Design the heated top of a stirrer hotplate. Beakers stand on it, a flat heater is pressed against its underside, and magnets turn below. The datum is the centre of its top face.

- Beakers up to 105 mm across; 20 N anywhere on top.
- A tray closes it from below. The tray's side tabs are 117.3 mm apart over their outer faces and have M3 threads at y = ±30, 12.5 mm below the top.
- The largest heater sheet is 116 mm square with 9 mm corners, its upper face 1.6 mm below the top's underside. The new part should centre it.
- An aluminium earth stud is welded to the underside.
- Plate temperature 250 °C, briefly 330 °C. The field of the magnets must pass.
- Spills must drip off clear of the heater.
- 20,000 a year.

The top must spread heat, let a magnetic field through and take a welded aluminium stud. 3003 aluminium does all three and draws well.

I draw it in one stroke from 1.2 mm sheet: 120 mm square, with a skirt 17 mm deep that hides the heater's edge and sheds spills. The inside is 117.6 mm wide, so the tray's tabs slide in with 0.15 mm each side. The vertical corners have an 11 mm radius, which the metal needs to flow into a square cup.

The top edge has a 4 mm radius outside and 2.8 mm inside. That leaves 112 mm of flat for a 105 mm beaker, and the inner curve centres the heater sheets without extra features.

Four 3.4 mm holes take the tray's M3 screws. They are pierced after drawing, since the draw would pull them out of place.

The part in CadQuery (millimetres):

```python
"""Pan. z = 0 is the skirt's open rim and z points up, so the brief's datum is at z = 17.

PAN_TOP and SKIRT_SCREW_Z are heights in the whole product; only their difference counts here.
"""

import cadquery as cq

PAN, PAN_TOP, SKIRT, PAN_CORNER, PAN_EDGE, PAN_T = 120, 86, 17, 11, 4, 1.2
SKIRT_SCREW_Y, SKIRT_SCREW_Z, SKIRT_HOLE = 30, 73.5, 3.4


def pan_body(inset):
    return (
        cq.Workplane("XY")
        .box(PAN - 2 * inset, PAN - 2 * inset, SKIRT - inset, centered=(True, True, False))
        .edges("|Z")
        .fillet(PAN_CORNER - inset)
        .faces(">Z")
        .edges()
        .fillet(PAN_EDGE - inset)
    )


screw_holes = (
    cq.Workplane("YZ")
    .center(0, SKIRT_SCREW_Z - PAN_TOP + SKIRT)
    .rarray(2 * SKIRT_SCREW_Y, 1, 2, 1)
    .circle(SKIRT_HOLE / 2)
    .extrude(PAN, both=True)
)

pan = pan_body(0).cut(pan_body(PAN_T)).cut(screw_holes)

result = pan
```
